- Job: end fitting of a flexible vacuum hose, joining its thin bellows to a KF50 port.
- Datum: the sealing face; distances run back from it.
- KF50 joint: 75 mm outside, rim 3.0 mm thick, back rising at 15°. Centring recess 52.2 to 52.3 mm across, 2.5 mm deep. The O-ring bears on the face from 55 mm outwards.
- Clamp: needs a neck of 57 mm at most, clear to 11 mm.
- Bellows: stainless 316L, 0.15 mm wall. It ends at 16.5 mm in a flat lip, 60 mm inside and 62 mm outside. Behind the lip the first fold is open for 1.75 mm, then narrows to a 48.5 mm bore. The joint must be permanent, leak-tight and reachable from outside.
- Load: 290 N pull along the axis, of which 240 N is from the vacuum and the rest from the bellows when stretched by 10 mm.
- Environment: 1e-8 mbar inside, -20 to 150 °C, air, nitrogen and argon.
- Quantity: 6,000 a year.

The standard fixes the front; the free choices are at the back, where solid metal meets a 0.15 mm lip. I turn the flange from 304L hollow bar, a low-carbon stainless that welds to 316L. Face and recess are cut in one chucking, so they run true.

The 57 mm hub leaves a 4.25 mm wall round the 48.5 mm bore and gives the chuck a grip. At 14.5 mm it steps out to a 62 mm collar, 2 mm thick, which matches the lip's outside. The collar's outer edge at 14.5 mm has a 1.4 mm radius. Its edge at the weld face stays square, because it melts into the weld.

A 59.8 mm spigot, 0.6 mm long, enters the lip with 0.2 mm of play on diameter, centres it and backs the weld. From 14 mm the bore flares to 57.8 mm at the spigot's end, which leaves less metal to heat beside the thin lip. The corners of the rim and recess, the bore's front edge and the spigot's outer edge are broken by 0.3 mm.

The part in CadQuery (millimetres):

```python
"""Flange. KF50 weld flange, sealing face on z = 0."""

from math import radians, tan
import cadquery as cq

FLANGE_D = 75
RIM = 3
BACK_ANGLE = 15
RECESS_D = 52.25  # 52.2 to 52.3
RECESS_DEPTH = 2.5
HUB_D = 57
HUB_FILLET = 0.8
BORE = 48.5
BORE_END = 14  # from here it widens into the first fold
COLLAR = 2  # takes the weld and is half of the end crest, as the bellows has no neck
COLLAR_RADIUS = 1.4
SPIGOT = 0.6  # centres the bellows' lip and backs the weld
SPIGOT_LAND = 1
SPIGOT_PLAY = 0.2  # lets the lip past the radius at the spigot's foot
EDGE_BREAK = 0.3
CREST_D = 62
PITCH = 7
FOLDS, SHORT_FOLDS = 21, 20  # formed in two lengths of under four bores and spliced on a crest
LIP = 1  # each length ends on a crest, with its edge turned in this far for the weld
LENGTH = 320
LONG, SHORT = FOLDS * PITCH, SHORT_FOLDS * PITCH
WELD_FACE = (LENGTH - LONG - SHORT) / 2
FLANGE_LENGTH = WELD_FACE + SPIGOT
SPIGOT_D = CREST_D - 2 * LIP - SPIGOT_PLAY
MOUTH_D = SPIGOT_D - 2 * SPIGOT_LAND
HUB_START = RIM + (FLANGE_D - HUB_D) / 2 * tan(radians(BACK_ANGLE))
HUB_END = WELD_FACE - COLLAR


def rings(*places):
    """Picks the circular edges with those pairs of diameter and height."""
    return lambda e: any(abs(2 * e.radius() - d) + abs(e.Center().z - z) < 1e-3 for d, z in places)


flange = (
    cq.Workplane("XZ")
    .polyline([
        (BORE / 2, RECESS_DEPTH),
        (RECESS_D / 2, RECESS_DEPTH), (RECESS_D / 2, 0),  # seat of the KF50 centring ring
        (FLANGE_D / 2, 0), (FLANGE_D / 2, RIM),
        (HUB_D / 2, HUB_START), (HUB_D / 2, HUB_END),
        (CREST_D / 2, HUB_END), (CREST_D / 2, WELD_FACE),
        (SPIGOT_D / 2, WELD_FACE), (SPIGOT_D / 2, FLANGE_LENGTH),
        (MOUTH_D / 2, FLANGE_LENGTH), (BORE / 2, BORE_END),
    ])
    .close()
    .revolve(360, (0, 0, 0), (0, 1, 0))
)
flange = flange.edges("%CIRCLE").filter(rings((HUB_D, HUB_START))).fillet(HUB_FILLET)
flange = flange.edges("%CIRCLE").filter(rings((CREST_D, HUB_END))).fillet(COLLAR_RADIUS)
# The collar's edge at the weld face stays square: it melts into the weld
flange = (
    flange.edges("%CIRCLE")
    .filter(rings((FLANGE_D, 0), (FLANGE_D, RIM), (RECESS_D, 0),
                  (BORE, RECESS_DEPTH), (SPIGOT_D, FLANGE_LENGTH)))
    .chamfer(EDGE_BREAK)
)

result = flange
```
